Keep spray and brake dust out of a trolley's side beam, where a printed cover in two halves sits over the beam's flat top. That top is 120 mm wide and 552 long; from its inner edge and its middle, it has a hatch from 9 to 93 mm across and ±112 lengthwise, and screw holes out to ±238. The cover presses down through a flat ledge 2 mm above the metal, whose own opening runs from 7.5 to 109 mm across and ±262 lengthwise. Four screw bosses in the cover, 14 mm in diameter, stand on the metal and hold that gap; their centres are 13 and 88 mm across and ±128 lengthwise. The cover comes off for service, and 40 seals are needed a year.

The ledge and the beam's top face each other only in a narrow strip round the edge, so the seal is a closed frame that follows that strip. One piece, 115.5 × 538 mm outside, passes under the joint between the two cover halves without a break.

I cut it by laser from closed-cell foam, which doesn't soak up water; 40 a year don't need a cutting die. The sheet is 3 mm thick and is squeezed to the 2 mm gap, a third of its height, which takes up the unevenness of a printed cover without bowing it.

The band is 5 mm wide. It lies 3.5 mm clear of the hatch on the inner side, and every screw hole falls inside the frame. The two bosses on that side clear it by only 0.5 mm, so it is stuck down 0.5 mm in from the beam's inner edge and no further. The corners are rounded at 8 mm outside, so the band keeps its width there. An adhesive face holds it on the beam when the cover is lifted.

The part in FreeCAD (millimetres):

```python
"""Beam gasket, at its free thickness. Between the beam's top and the ledge in its cover.
x counts from the trolley's middle, with the beam's inner edge at 567; y from the beam's middle; z from the floor, with the beam's top at 186."""

import FreeCAD as App
import Part
from FreeCAD import Vector

BEAM_Z = (106, 186)
BEAM_FOAM = (3, 2)
GASKET_W = 5
BEAM_GASKET = ((567.5, 683), 269)


def prism(xs, half, zs, r):
    """A box with its upright edges rounded."""
    box = Part.makeBox(xs[1] - xs[0], 2 * half, zs[1] - zs[0], Vector(xs[0], -half, zs[0]))
    upright = [e for e in box.Edges if abs(e.tangentAt(e.FirstParameter).z) > 0.5]
    return box.makeFillet(r, upright)


def band(xs, half, zs):
    """A gasket's frame."""
    outer = prism(xs, half, zs, GASKET_W + 3)
    inner = prism((xs[0] + GASKET_W, xs[1] - GASKET_W), half - GASKET_W, zs, 3)
    return outer.cut(inner)


result = band(*BEAM_GASKET, (BEAM_Z[1], BEAM_Z[1] + BEAM_FOAM[0]))
Part.show(result)
```
